A robot's turret needs a rear wall and the fixed rear strip of its roof.

- Datum: the turret's axis and its floor's top face.
- The wall stands 178 behind the axis. The roof's top is 165 up and runs forward to 104 behind the axis, where a removable lid begins.
- Sideways the room runs from an upright plate, 52 to the right, to the lid's side seat, 206 to the left. Floor and plate are weldable aluminium.
- The turning motor pokes out through the wall: 63 in diameter, axis 55 up and 33 to the left. A separate box covers it outside.
- To remove that motor it is lifted by 52, drawn forward by 148, then lifted out.
- The arm's cables leave through the roof, 139 behind and 160 to the left.
- Rain; no great load. 30 a year.

Wall and roof strip meet along one straight edge, so one folded sheet makes both and saves a weld that would have to be watertight. I use 4 mm 5052-H32, which folds and welds well, with an inside radius of 5. It is laser-cut flat, folded once, welded to floor and upright plate, and painted with them.

The motor's opening is shaped by the way the motor comes out. Seated, the motor reaches from 23.5 to 86.5 mm above the floor; lifted by 52 it reaches 138.5. The opening therefore runs from 15 to 143 mm, far higher than the motor. It is 95 wide, with 8 mm corners.

The cables pass a 38 mm hole in the roof strip. The strip is 74 mm deep, which also leaves room for a cover over that hole.

The model, in CadQuery:

```python
"""Turret back.

x runs forward from the turret's axis, y up from the ground and z to the right; the turret floor's top face is at y = 455.
"""

import cadquery as cq

FLOOR_Z = 440
FLOOR_T = 15
TURRET_Y = 206
TURRET_REAR = -178
ROOF_Z = 620
ROOF_SEAM = -104
SKIN_T = 4
FLOOR_TOP = FLOOR_Z + FLOOR_T
CHEEK_Y = -52
BEND_R = 5  # inside radius
RISER_PORT = (-139, 160)

bend_x = TURRET_REAR + SKIN_T + BEND_R
bend_y = ROOF_Z - SKIN_T - BEND_R

part = (
    cq.Workplane("XY", origin=(0, 0, -TURRET_Y))
    .moveTo(ROOF_SEAM, ROOF_Z)
    .lineTo(bend_x, ROOF_Z)
    .tangentArcPoint((TURRET_REAR, bend_y), relative=False)
    .lineTo(TURRET_REAR, FLOOR_TOP)
    .lineTo(TURRET_REAR + SKIN_T, FLOOR_TOP)
    .lineTo(TURRET_REAR + SKIN_T, bend_y)
    .tangentArcPoint((bend_x, ROOF_Z - SKIN_T), relative=False)
    .lineTo(ROOF_SEAM, ROOF_Z - SKIN_T)
    .close()
    .extrude(TURRET_Y - CHEEK_Y)
)

# for the slew motor
window = (
    cq.Workplane("YZ", origin=(TURRET_REAR, 0, 0))
    .center((470 + 598) / 2, (-85 + 10) / 2)
    .rect(598 - 470, 10 + 85)
    .extrude(SKIN_T)
    .edges("|X")
    .fillet(8)
)

riser_port = (
    cq.Workplane("XZ", origin=(RISER_PORT[0], ROOF_Z, -RISER_PORT[1]))
    .circle(38 / 2)
    .extrude(SKIN_T)
)

result = part.cut(window).cut(riser_port)
```
